Four lift motors stand on top of the drone's hollow plastic booms. The boom's skin is 1.2 mm thick and can't hold screws. Give each motor a firm seat inside the boom; that makes 400 a year.

All positions are from the motor's axis. The motor has four M4 threads, 8 mm deep, on a 32 mm circle. Its three leads come down through a 22 × 10 mm opening in the skin, centred 22 mm toward the wing. Inside, the boom's top is flat over 63 mm of width. Two plywood webs run along the boom, each 3 mm thick, with their middles 20.5 mm either side; they can be notched. Screws are fitted from below.

Thrust is up to 100 N upward, torque up to 3.5 N m, with vibration. Screws of M4 × 10 are in stock.

The seat must spread four screws' load into a thin skin and two webs. I put a plate under the skin: thrust then presses it up against the skin instead of peeling it off, and glue to skin and webs holds it against torque.

A laser-cut aluminium disc does this with no tooling. At 60 mm it stays on the boom's flat and reaches 8 mm past the webs' outer faces. The webs are notched for its 3 mm of thickness. With the skin between, an M4 × 10 screw still enters the motor by 10 − 3 − 1.2 = 5.8 mm, short of the thread's end. Bending between the webs is under 10 MPa at 100 N.

The four holes are 4.5 mm, and there is a 16 mm hole in the middle. For the leads I cut a notch 22 mm wide, open to the rim, in line with the skin's opening. The edges are tumbled, since leads pass there, and the plate is abraded and degreased for bonding.

The part in FreeCAD (millimetres):

```python
"""Motor seat."""

import FreeCAD as App
import Part
from FreeCAD import Vector
from math import sqrt

CLEAR = {2: 2.2, 3: 3.4, 4: 4.5, 5: 5.5}  # clearance holes, ISO 273
SEAT_D = 60
SEAT_THICK = 3
LIFT_PCD = 32
LEAD_Y = 22
LEAD_SLOT = (22, 10)  # passes a motor's leads


def panel(x0, x1, y0, y1, radius=0):
    """A rectangular panel, between limits."""
    box = Part.makeBox(x1 - x0, y1 - y0, SEAT_THICK, Vector(x0, y0, -SEAT_THICK / 2))
    if radius:
        corners = [e for e in box.Edges if e.BoundBox.ZLength > SEAT_THICK / 2]
        box = box.makeFillet(radius, corners)
    return box


def holes(d, at=((0, 0),)):
    return [Part.makeCylinder(d / 2, SEAT_THICK, Vector(x, y, -SEAT_THICK / 2)) for x, y in at]


def grid(size, x=0, y=0):
    """The four corners of a hole pattern."""
    return [(x + u * size[0] / 2, y + v * size[1] / 2) for u in (1, -1) for v in (-1, 1)]


def pitch_circle(d):
    return grid((d / sqrt(2), d / sqrt(2)))


part = Part.makeCylinder(SEAT_D / 2, SEAT_THICK, Vector(0, 0, -SEAT_THICK / 2))
part = part.cut(holes(CLEAR[4], pitch_circle(LIFT_PCD)))
part = part.cut(holes(16))
part = part.cut(panel(-LEAD_SLOT[0] / 2, LEAD_SLOT[0] / 2, LEAD_Y - LEAD_SLOT[1] / 2, SEAT_D, 2.5))

result = part.removeSplitter()
Part.show(result)
```
